This base carries the rails, drive and covers of a slide among dust and splashes. Datum: underside's middle; x along, y across, z up.
- Rails 20 wide, 550 long: y ±97, seated at z 15 against a side datum; nine M5 each, 60 apart.
- Bearing housings on z 14, feet x 186 to 236, y −7 to 39 and x −241 to −195, y −17 to 49: M6 at (194/205,−1/33), (−206/−230,−8/40); 6 mm dowels at (194,16), (227,16), (−206,6), (−206,26).
- M4 for guard and wiring, z 14: (260/278,53), (−5/−146,−55/−23), (18,50/60), (−150,55), (−235,−66).
- Ends x ±287, z 8: M6 at y ±33, ±99; 6 mm dowels at y ±62.
- Side sheets on y ±130: M3 every 100 from x −250, z 6; ledge above at z 56.
- Below: M8 at (±90/±210,±97); M10 bolts from above at (±84,±71), 8 mm dowels at (0,±85).
- Loads: 1,500 N down; 11 kN along x at z 48.
- 300 yearly.

The base is long, ribbed and mostly air, so I cast it in grey iron and mill it only where something seats. Cut from solid it would start at about 56 kg.

A 14 mm bed runs between two rail ribs. Each rib is milled to z 15 for the rail, with a 3.5 mm shoulder on its inner side as the datum. Six pockets, 8 mm deep, leave a 6 mm floor and save about 2 kg. They stay clear of the housings' feet, which pass on the 11 kN.

Outside the ribs, gutters at z 11 lead to side walls 52 mm high, below the sheets' ledge. The walls' inner faces lean 1.5 degrees for the mould, and the gutters have 3 mm radii.

The M8 threads from below sit midway between the rail screws. Both are about 10 mm deep in 15 mm of iron, so they would meet if they were in line.

CAD program (build123d, mm):

```python
"""Base."""

from math import radians, tan
from typing import NamedTuple
from build123d import *

STROKE = 300
OVERTRAVEL = 3  # from each end of the stroke to its buffer
TRAVEL = STROKE / 2 + OVERTRAVEL
LENGTH, WIDTH = 604, 264
WALL_T = 15
BASE_L = LENGTH - 2 * WALL_T
SIDE_H, SIDE_Y = 52, 122.5  # top and inner face of the side walls, behind the shields
DRAFT, INNER_DRAFT, CAST_R = 1, 1.5, 3
FLOOR_Z, GUTTER_Z, BED_Z = 6, 11, 14  # cast floors, and the milled bed between the rail ribs
RIB_Y = (83, 109)
SEAT_Z, SHOULDER_Z = 15, 18.5  # rail seat and its datum shoulder
POCKETS = [(-192, -157, -70, 70), (-135, -97, -70, 70), (-71, -10, -70, 70),
           (10, 71, -70, 38), (97, 178, -70, 38), (188, 263, -70, -14)]  # x0, x1, y0, y1 between the cross ribs
POCKET_R = 8
JIG_X = (90, 210)  # blind threads under the rail ribs, by which the closed module is bolted to a jig plate
SHIELD_T = 2
SHIELD_SCREW_X = range(-250, 251, 100)
SHIELD_SCREW_Z = 6
BASE_Y = WIDTH / 2 - SHIELD_T
WALL_SCREW_Y, WALL_DOWEL_Y, WALL_SCREW_Z = (-99, -33, 33, 99), (-62, 62), 8
RAIL_Y = 97
RAIL_W = 20
RAIL_PITCH = 60
RAIL_SCREWS = 9
RAIL_X = [(k - RAIL_SCREWS // 2) * RAIL_PITCH for k in range(RAIL_SCREWS)]
TOOL_X, TOOL_Y = (71, 107), (84, 116)
DOWEL_X = 85
SCREW_Y = 16
NUT_FLANGE_T = 10
BRACKET_L = 40
NUT_FACE_X = -BRACKET_L / 2 - NUT_FLANGE_T
BUFFER_L = 16
BUFFER_SEAT = 4
FIXED_X = 236
FIXED_SCREWS = [(x, s * 17) for x in (-42, -31) for s in (-1, 1)]
FIXED_DOWELS = [(-42, 0), (-9, 0)]
FLOAT_L = 22
FLOAT_SCREW_Y = 24
FLOAT_DOWEL_Y = 10
TOE_SCREW_X = -24
FLOAT_X = -TRAVEL + NUT_FACE_X - BUFFER_L + BUFFER_SEAT - FLOAT_L / 2
TEETH = 24
BELT_PITCH = 5
BELT_TEETH = 46
CENTRES = (BELT_TEETH - TEETH) * BELT_PITCH / 2
MOTOR_Y = SCREW_Y - CENTRES
GUARD_AT = (269, 42)
GUARD_HOLES = [(-9, 11), (9, 11)]
CHAIN_Y = 55
CHAIN_X = 35
CHAIN_SCREWS = [(-17, -5), (-17, 5)]
SADDLES = [(-5, MOTOR_Y), (-146, MOTOR_Y)]
HOSE_CLIP_AT = (-150, CHAIN_Y)
SADDLE_SCREW_Y = 16
EARTH_AT = (-235, -66)
PITCH = {2.5: 0.45, 3: 0.5, 4: 0.7, 5: 0.8, 6: 1, 8: 1.25, 10: 1.5}
CLEARANCE = {2.5: 2.9, 3: 3.4, 4: 4.5, 5: 5.5, 6: 6.6, 10: 11}
COUNTERBORE = {5: 10, 6: 11, 10: 18}
DRILL_POINT = 140
X, Y, Z = Vector(1, 0, 0), Vector(0, 1, 0), Vector(0, 0, 1)


class Drilling(NamedTuple):
    """One kind of hole. Depths count from the face; core is the drill ahead of a tap or reamer, and mouth the diameter of the lead-in or countersink."""
    kind: str
    d: float
    depth: float
    core: float
    core_depth: float
    mouth: float
    through: bool
    head: float = 0
    head_depth: float = 0
    pitch: float = 0


class Pattern(NamedTuple):
    """Holes of one kind at points on a face that looks along way."""
    hole: Drilling
    way: Vector
    points: list


def tapped(m, depth, through=False, pitch=0):
    pitch = pitch or PITCH[m]
    return Drilling("tap", m, depth, round((m - pitch) * 20) / 20, depth + (0 if through else 2 * pitch), m + 0.6, through, pitch=pitch)


def reamed(d, depth, through=False):
    return Drilling("ream", d, depth, round(d - 0.2, 1), depth + (0 if through else 0.6), round(d + 0.8, 1), through)


def counterbored(m, depth, head_depth):
    return Drilling("drill", CLEARANCE[m], depth, CLEARANCE[m], depth, COUNTERBORE[m] + 0.6, True, COUNTERBORE[m], head_depth)


class Turned(BasePartObject):
    """A body of revolution about z through (diameter, z) corners."""
    _applies_to = [BuildPart._tag]

    def __init__(self, *corners, mode=Mode.ADD):
        outline = Wire.make_polygon([(d / 2, 0, z) for d, z in dict.fromkeys(corners)])
        super().__init__(Solid.revolve(Face(outline), 360, Axis.Z), mode=mode)


def facing(way, points):
    return Locations(*[Plane(origin=p, z_dir=way) for p in points])


def drill(*patterns):
    """Cuts hole patterns in the piece that is being built."""
    for h, way, points in patterns:
        top = h.head or h.d
        corners = [(0, 0), (h.mouth, 0), (top, (top - h.mouth) / 2)]
        if h.head:
            corners += [(h.head, -h.head_depth), (h.d, -h.head_depth)]
        corners += [(h.d, -h.depth)]
        if h.through:
            corners += [(0, -h.depth)]
        else:
            corners += [(h.core, -h.depth), (h.core, -h.core_depth), (0, -h.core_depth - h.core / 2 / tan(radians(DRILL_POINT / 2)))]
        with facing(way, points):
            Turned(*corners, mode=Mode.SUBTRACT)


def outline(corners):
    """A face through (u, v) or (u, v, radius) corners."""
    with BuildSketch(mode=Mode.PRIVATE) as sketch:
        area = sum(a[0] * b[1] - a[1] * b[0] for a, b in zip(corners, corners[1:] + corners[:1]))
        Polygon(*[c[:2] for c in corners][::1 if area > 0 else -1], align=None)
        for u, v, *radius in corners:
            if radius and radius[0]:
                fillet(sketch.vertices().sort_by_distance((u, v, 0))[0], radius[0])
    return sketch.sketch


def both_sides(half):
    return half + [(-u, *rest) for u, *rest in half[::-1]]


def rectangle(u0, u1, v0, v1, r=0):
    return [(u0, v0, r), (u1, v0, r), (u1, v1, r), (u0, v1, r)]


WALL_SCREWS = [(y, WALL_SCREW_Z) for y in WALL_SCREW_Y]
WALL_DOWELS = [(y, WALL_SCREW_Z) for y in WALL_DOWEL_Y]
FLOAT_SCREWS, TOE_SCREWS = ([(FLOAT_X + x, SCREW_Y + s * FLOAT_SCREW_Y) for s in (-1, 1)] for x in (0, TOE_SCREW_X))
BED_SCREWS = [(FIXED_X + x, SCREW_Y + y) for x, y in FIXED_SCREWS] + FLOAT_SCREWS
BED_DOWELS = [(FIXED_X + x, SCREW_Y + y) for x, y in FIXED_DOWELS] + [(FLOAT_X, SCREW_Y + s * FLOAT_DOWEL_Y) for s in (-1, 1)]
SADDLE_SCREWS = [(x, y + s * SADDLE_SCREW_Y) for x, y in SADDLES for s in (-1, 1)]
GUARD_SCREWS = [(GUARD_AT[0] + x, GUARD_AT[1] + y) for x, y in GUARD_HOLES]
FIXED_CHAIN_SCREWS = [(CHAIN_X + x, CHAIN_Y + y) for x, y in CHAIN_SCREWS]
DOWEL_D, DOWEL_L, DOWEL_PRESS = 6, 12, 0.015  # ISO 2338; each is pressed into one piece and slides into the other
DOWEL_HOLE = reamed(DOWEL_D - DOWEL_PRESS, DOWEL_L / 2)
BASE_HOLES = {
    "rail screws": Pattern(tapped(5, 10.5), Z, [(x, s * RAIL_Y, SEAT_Z) for s in (-1, 1) for x in RAIL_X]),
    "housing screws": Pattern(tapped(6, BED_Z, True), Z, [(*p, BED_Z) for p in BED_SCREWS + TOE_SCREWS]),
    "housing dowels": Pattern(DOWEL_HOLE, Z, [(*p, BED_Z) for p in BED_DOWELS]),
    "guard and wiring screws": Pattern(tapped(4, 9.5), Z, [(*p, BED_Z) for p in GUARD_SCREWS + SADDLE_SCREWS + FIXED_CHAIN_SCREWS + [HOSE_CLIP_AT, EARTH_AT]]),
    # M10 low-head screws to DIN 7984 and dowels match the top plate turned by 90 degrees, so that the module stands crosswise on a longer one
    "stacking bolts": Pattern(counterbored(10, BED_Z, 6.5), Z, [(sx * TOOL_Y[0], sy * TOOL_X[0], BED_Z) for sx in (-1, 1) for sy in (-1, 1)]),
    "stacking dowels": Pattern(reamed(8, 8), -Z, [(0, s * DOWEL_X, 0) for s in (-1, 1)]),
    "jig threads": Pattern(tapped(8, 10), -Z, [(sx * x, sy * RAIL_Y, 0) for sy in (-1, 1) for sx in (-1, 1) for x in JIG_X]),
    "right wall screws": Pattern(tapped(6, 12), X, [(BASE_L / 2, *p) for p in WALL_SCREWS]),
    "right wall dowels": Pattern(DOWEL_HOLE, X, [(BASE_L / 2, *p) for p in WALL_DOWELS]),
    "left wall screws": Pattern(tapped(6, 12), -X, [(-BASE_L / 2, *p) for p in WALL_SCREWS]),
    "left wall dowels": Pattern(DOWEL_HOLE, -X, [(-BASE_L / 2, *p) for p in WALL_DOWELS]),
    "near shield screws": Pattern(tapped(3, 9), -Y, [(x, -BASE_Y, SHIELD_SCREW_Z) for x in SHIELD_SCREW_X]),
    "far shield screws": Pattern(tapped(3, 9), Y, [(x, BASE_Y, SHIELD_SCREW_Z) for x in SHIELD_SCREW_X]),
}


def trough(stock=0.0):
    """The base without its holes; with stock, as it is cast."""
    lean = tan(radians(INNER_DRAFT))
    rib_y = lambda z: RIB_Y[1] + (SEAT_Z - z) * lean
    gutter = [(SIDE_Y, SIDE_H, CAST_R / 2), (SIDE_Y - (SIDE_H - GUTTER_Z) * lean, GUTTER_Z, CAST_R), (rib_y(GUTTER_Z), GUTTER_Z, CAST_R)]
    if stock:
        top = SHOULDER_Z + stock
        half = [(BASE_Y + stock + SIDE_H * tan(radians(DRAFT)), -stock), (BASE_Y + stock, SIDE_H, CAST_R / 2), *gutter,
                (rib_y(top), top, CAST_R / 2), (RIB_Y[0] - stock, top, CAST_R / 2), (RIB_Y[0] - stock - (SHOULDER_Z - BED_Z) * lean, BED_Z + stock, CAST_R)]
    else:
        datum = RAIL_Y - RAIL_W / 2
        half = [(BASE_Y, 0), (BASE_Y, SIDE_H), *gutter, (RIB_Y[1], SEAT_Z), (datum, SEAT_Z), (datum, SHOULDER_Z), (RIB_Y[0], SHOULDER_Z), (RIB_Y[0], BED_Z)]
    with BuildPart() as part:
        with BuildSketch(Plane.YZ):
            add(outline(both_sides(half)))
        extrude(amount=BASE_L / 2 + 2 * stock, both=True)
        for x0, x1, y0, y1 in POCKETS:
            with BuildPart(mode=Mode.SUBTRACT) as pocket:
                with BuildSketch(Plane.XY.offset(FLOOR_Z)):
                    add(outline(rectangle(x0, x1, y0, y1, POCKET_R)))
                extrude(amount=BED_Z - FLOOR_Z + stock + 1, taper=-2 * DRAFT)
                fillet(pocket.edges().group_by(Axis.Z)[0], CAST_R)
    return part.part


with BuildPart() as base:
    add(trough())
    drill(*BASE_HOLES.values())

result = base.part
```
